Two 45 g depth cameras in the nose of a delivery robot must keep their aim relative to each other, so one part holds both. From the floor and the robot's middle (mm, y to the rear), it fixes with 3.5 mm tapping screws to two plastic bosses that end at y = -238, at x = ±7 and z = 199, and carries the cameras by their backs, which are centred at (±60.8, -225.2, 196.2), turned 14 degrees outward and tilted 8 degrees up, each with two M3 threads 45 apart and a USB plug up to 18 wide and 10 high in its back. A computer lies below z = 170 and a plate above 211; pushing a plug in loads a camera with about 30 N, and 2,000 are made a year.

The angles between the cameras should come from the part, with nothing to adjust. A single laser-cut sheet of 2 mm DC01 steel, folded up at three places, does that; 2,000 a year don't justify a press tool.

A flat spine, 11 mm wide at its narrowest, runs under the cameras at z = 177, clear of the computer. From its middle a 26 mm tab rises against the bosses, with two 4.5 mm holes. At each end a wing 60 mm wide rises behind a camera. The spine's bent plan gives the 14 degrees, and the wing's fold, 8 degrees short of upright, gives the tilt.

Each wing has 3.4 mm holes 45 mm apart and a 20 mm notch, open at the top, so that a plugged lead can drop in. A notch cut to the largest plug's own 18 mm, with its floor at the plug's underside, would leave no play; this one leaves 1 mm at each side and 1 mm below.

A 30 N push about 19 mm above the spine twists it with 0.57 N m: roughly 44 MPa in shear. The same push acts 62 mm to the side of the tab and twists that with 1.9 N m: roughly 56 MPa. Mild steel takes both without a set.

The part in CadQuery (millimetres):

```python
"""Camera mount. A flat spine under the cameras, with a tab for the two plastic bosses and two wings that lean back.

The bosses stand on the robot's nose cover, the fascia. Each camera looks out through a window in the floor of a pocket in that cover.
"""

import math
import cadquery as cq

CLEAR = {3: 3.4, 4: 4.5, 5: 5.5, 6: 6.6, 8: 9}  # clearance holes
FASCIA_Y = -264
POCKET_X = 20
SPLAY = 14
EYE_ALONG = 49
EYE_Z = 199
CAMERA_TILT, CAMERA_SET = 8, 8  # it looks upward, from so far behind the pocket's floor, and sees the floor from 0.52 m and a table top from 0.73 m
CAMERA_DEEP, CAMERA_SCREWS, CAMERA_PLUG = 20, 45, (18, 10)  # the mount is notched for its USB plug
PLUG_PLAY = 1  # at each side of the largest plug, and below it
MOUNT_T, MOUNT_Y, MOUNT_H, MOUNT_DROP, MOUNT_SCREW_X = 2, -238, 22, 22, 7
MOUNT_TAB, MOUNT_WING, MOUNT_SPINE = 26, 60, (8, 19)  # the spine's edges, behind the pocket's floor


def pocket_floor(side):
    """The floor of a camera pocket, centred on its window; its normal points outward."""
    pocket = cq.Location((side * POCKET_X, FASCIA_Y, EYE_Z), (0, 0, 1), side * SPLAY)
    return pocket * cq.Location((side * EYE_ALONG, 0, 0), (1, 0, 0), 90)


def camera_face(side):
    """The middle of a camera's face; its normal points the way the camera looks."""
    return pocket_floor(side) * cq.Location((0, 0, -CAMERA_SET), (1, 0, 0), -CAMERA_TILT)


def bent(points, t):
    """Section of a sheet t thick along a centre line, bent to an inside radius of t."""
    corners = [cq.Vector(*p) for p in points]
    ways = [(b - a).normalized() for a, b in zip(corners, corners[1:])]
    lefts = [cq.Vector(-w.y, w.x, 0) for w in ways]
    mitres = [lefts[0], *((a + b) * (1 / (1 + a.dot(b))) for a, b in zip(lefts, lefts[1:])), lefts[-1]]
    left, right = ([(p + m * (s * t / 2)).toTuple() for p, m in zip(corners, mitres)] for s in (1, -1))
    section = cq.Sketch().polygon([*right, *left[::-1], right[0]])
    for k, (a, b) in enumerate(zip(ways, ways[1:]), 1):
        inside, outside = (left[k], right[k]) if a.cross(b).z > 0 else (right[k], left[k])
        section = section.reset().vertices(cq.selectors.NearestToPointSelector(outside)).fillet(2 * t)
        section = section.reset().vertices(cq.selectors.NearestToPointSelector(inside)).fillet(t)
    return section.reset()


t, (near, far), lean = MOUNT_T, MOUNT_SPINE, math.radians(CAMERA_TILT)
level, behind = EYE_Z - MOUNT_DROP, CAMERA_DEEP + t / 2


def on_wing(height):
    """Depth behind the pocket's floor and height of a point in the middle of a wing's sheet."""
    return CAMERA_SET + behind / math.cos(lean) + height * math.tan(lean), height


def in_plan(along, depth):
    return (pocket_floor(1) * cq.Location((along, 0, -depth))).toTuple()[0][:2]


inner = MOUNT_TAB / 2 / math.cos(math.radians(SPLAY)) - POCKET_X - EYE_ALONG
right = [in_plan(inner + near, near), in_plan(MOUNT_WING / 2, near), in_plan(MOUNT_WING / 2, far), in_plan(inner + near, far)]

spine = (
    cq.Workplane("XY", origin=(0, 0, level))
    .polyline([*right, *[(-x, y) for x, y in right[::-1]]])
    .close()
    .extrude(t / 2, both=True)
)
tab = (
    cq.Workplane("YZ")
    .placeSketch(bent([(right[0][1], level), (MOUNT_Y + t / 2, level), (MOUNT_Y + t / 2, EYE_Z + MOUNT_H / 2)], t))
    .extrude(MOUNT_TAB / 2, both=True)
)
tab_holes = (
    cq.Workplane("XZ", origin=(0, MOUNT_Y, EYE_Z))
    .pushPoints([(-MOUNT_SCREW_X, 0), (MOUNT_SCREW_X, 0)])
    .circle(CLEAR[4] / 2)
    .extrude(-(t + 1))
)
mount = spine.union(tab).cut(tab_holes)

for side in (-1, 1):
    section = cq.Plane(pocket_floor(side) * cq.Location((0, 0, 0), (0, 1, 0), 90))
    wing = (
        cq.Workplane(section)
        .placeSketch(bent([(near, -MOUNT_DROP), on_wing(-MOUNT_DROP), on_wing(MOUNT_H / 2 - behind * math.sin(lean))], t))
        .extrude(MOUNT_WING / 2, both=True)
    )
    back = cq.Plane(camera_face(side) * cq.Location((0, 0, -CAMERA_DEEP)))
    notch = (
        cq.Workplane(back)
        .center(0, -CAMERA_PLUG[1] / 2 - PLUG_PLAY)
        .box(CAMERA_PLUG[0] + 2 * PLUG_PLAY, MOUNT_H, 3 * t, centered=(True, False, True))
    )
    camera_holes = (
        cq.Workplane(back)
        .pushPoints([(-CAMERA_SCREWS / 2, 0), (CAMERA_SCREWS / 2, 0)])
        .circle(CLEAR[3] / 2)
        .extrude(-(t + 1))
    )
    mount = mount.union(wing).cut(notch).cut(camera_holes)

result = mount
```
